Four of these close each end of a servo motor's laminated stator, 80,000 a year, and together make a 2 mm deep seat for the casting that is clamped on there. The stack is 155 mm square with its corners relieved by 30° facets, and four M8 screws pass through it on a 154 mm circle, at 65° and quarter turns. Each casting has four lugs on the diagonals, 14 mm wide and 1.8 high, from 133.2 to 138.9 mm diameter, which must centre the stack. The winding heads fill everything up to 128 mm diameter. Neighbouring sheets bring eight half-sheared pegs, 3 mm across and 0.25 high, at (70, 0), (66, 28) and quarter turns. A 2.5 mm spring pin at (-13, 72.7) has to earth the stack.

The sheet lies outside the winding and carries hardly any flux, so it needs no electrical steel. Bare DC01 strip, 0.5 mm thick, also gives the earth pin a conducting hole, which varnished sheet would not do reliably.

It is stamped as a ring with the stack's outline and a 133 mm bore, 2.5 mm clear of the winding heads all round.

Four notches widen the bore to 139 mm for the lugs. That leaves 0.1 mm on diameter for centring, while the notch is 14.6 mm wide because the lugs' flanks stay as cast. Four sheets make 2.0 mm, so a 1.8 mm lug never touches the lamination behind.

The pegs repeat the neighbours' pattern, so the die interlocks these sheets with the rest of the stack. Screw holes of 8.6 mm clear the M8 shanks.

The model, in OpenSCAD:

```openscad
// Stator end sheet.

$fn = 96;

FRAME = 155;
HALF = FRAME / 2;
FLAT = 74;
FACET = 30;
EDGE_R = 7;
CREASE_R = 8;
SCREW_CIRCLE = 154;
TIE_ANGLE = 65;
TIE_HOLE = 8.6;
LUG_D = 139;
LUG_BORE = 133;
LUG_WIDTH = 14;
LUG_SIDE_PLAY = 0.3;  // their flanks stay as cast
LUG_RUN_ON = 0.05;
SHEET_T = 0.5;
// half-sheared pegs, whose bare flanks bond each sheet to the next
INTERLOCK_D = 3;
INTERLOCK_H = 0.25;
INTERLOCK_AT = [[70, 0], [66, 28]];
EARTH_PIN = 2.5;
EARTH_PIN_AT = [-13, 72.7];

FACET_REACH = HALF * sin(FACET) + FLAT / 2 * cos(FACET);
CREASE_AT = FACET_REACH / (cos(FACET) + sin(FACET));

BORE_FN = 360;
eps = 0.01;


// A corner (x, y), turned about the axis.
function swung(p, a) = [p.x * cos(a) - p.y * sin(a), p.x * sin(a) + p.y * cos(a)];

module around(count = 4, start = 0) {
    for (k = [0 : count - 1])
        rotate(start + k * 360 / count) children();
}

// The motor's section: a square whose corners are relieved for the fixing screws.
module outline() {
    corners = [[HALF, -FLAT / 2], [HALF, FLAT / 2], [CREASE_AT, CREASE_AT]];
    offset(r = -CREASE_R) offset(delta = CREASE_R)
        offset(r = EDGE_R) offset(delta = -EDGE_R)
            polygon([for (k = [0 : 3]) for (c = corners) swung(c, k * 90)]);
}

// The end sheet's notch for one lug.
module lug_notch() {
    width = LUG_WIDTH + 2 * (LUG_SIDE_PLAY + LUG_RUN_ON);
    intersection() {
        circle(d = LUG_D, $fn = BORE_FN);
        translate([LUG_BORE / 2 - 2, -width / 2]) square([10, width]);
    }
}

module interlocks(z, h) {
    translate([0, 0, z])
        linear_extrude(h)
            around()
                for (at = INTERLOCK_AT)
                    translate(at) circle(d = INTERLOCK_D);
}

module sheet() {
    difference() {
        linear_extrude(SHEET_T)
            difference() {
                outline();
                circle(d = LUG_BORE, $fn = BORE_FN);
                around(start = 45) lug_notch();
                around(start = TIE_ANGLE)
                    translate([SCREW_CIRCLE / 2, 0]) circle(d = TIE_HOLE);
                translate(EARTH_PIN_AT) circle(d = EARTH_PIN);
            }
        interlocks(-eps, INTERLOCK_H + eps);
    }
    interlocks(SHEET_T - eps, INTERLOCK_H + eps);
}

sheet();
```
